- 6,000 a year: one for each side plate of a rack. A single item should fit both sides.
- It ends the travel of 25 steel frames sliding in from the front and, with its partner opposite, centres them.
- Datum: the frame's centre at home, on the rack's centreline. The frame's edge there is an arc of 148 mm radius.
- The pocket in the plate is 11.4 mm wide. Its middle is 77 mm behind the datum and its floor 139.5 mm to the side. The plate's inner face is 131.5 mm to the side.
- The pocket runs from the table up to a round end at 181.7 mm. Frames lie from 12 to 165.6 mm above the table.
- Two M3 screws come through the pocket floor on its middle line, 12 and 160 mm above the table, and reach 11.6 mm in.
- Each frame weighs 2.2 N and must draw off without sticking.
- Water, alcohol and detergent reach it; no grease.

A frame pushed between two slanted faces can wedge. With faces at 30° to the travel it does so only above a friction of tan 30° = 0.58. Acetal on steel is near 0.2, runs dry and stands water and alcohol, so a strip of it suits.

The strip is 11 mm wide, 12 mm thick and 170 mm long, which covers every frame. One bevel is milled along it, tangent to the 148 mm arc. The frame touches it 3 mm in front of the strip's middle and 11.3 mm from its back, about 3.3 mm inside the plate's face.

The bevel ends 1.8 mm in front of the middle, just clear of the threads. These are M3, tapped right through the 12 mm, so the screws get 11.6 mm of thread in the soft material and stay below the surface. The holes are 74 mm either side of the strip's middle, so it turns end for end and fits the other plate.

CAD program (build123d, mm):

```python
"""Frame stop. Its back is y = 0. Turned end for end, it fits the other plate."""

from build123d import *

LENGTH = 276
WIDTH = 288
PLATE = 12.5
MIDDLE, SPAN = LENGTH / 2, WIDTH - 2 * PLATE
FRAME_D, STOP_BEVEL = 296, 30  # the bevel in degrees from the frames' travel
STOP_X = 215
STOP_W = 11
STOP_T = 12
STOP_L = 170
STOP_HOLES = 148
POCKET_DEPTH = 8
STOP_Y = SPAN / 2 + POCKET_DEPTH
THREAD = 3

with BuildPart() as stop:
    with BuildSketch():
        Rectangle(STOP_W, STOP_T, align=(Align.CENTER, Align.MIN))
        with Locations((MIDDLE - STOP_X, STOP_Y)):  # the frame's centre
            Rectangle(FRAME_D, FRAME_D, rotation=STOP_BEVEL, mode=Mode.SUBTRACT)
    extrude(amount=STOP_L / 2, both=True)
    with Locations(Plane.XZ), GridLocations(0, STOP_HOLES, 1, 2):
        Hole(THREAD / 2)

result = stop.part
```
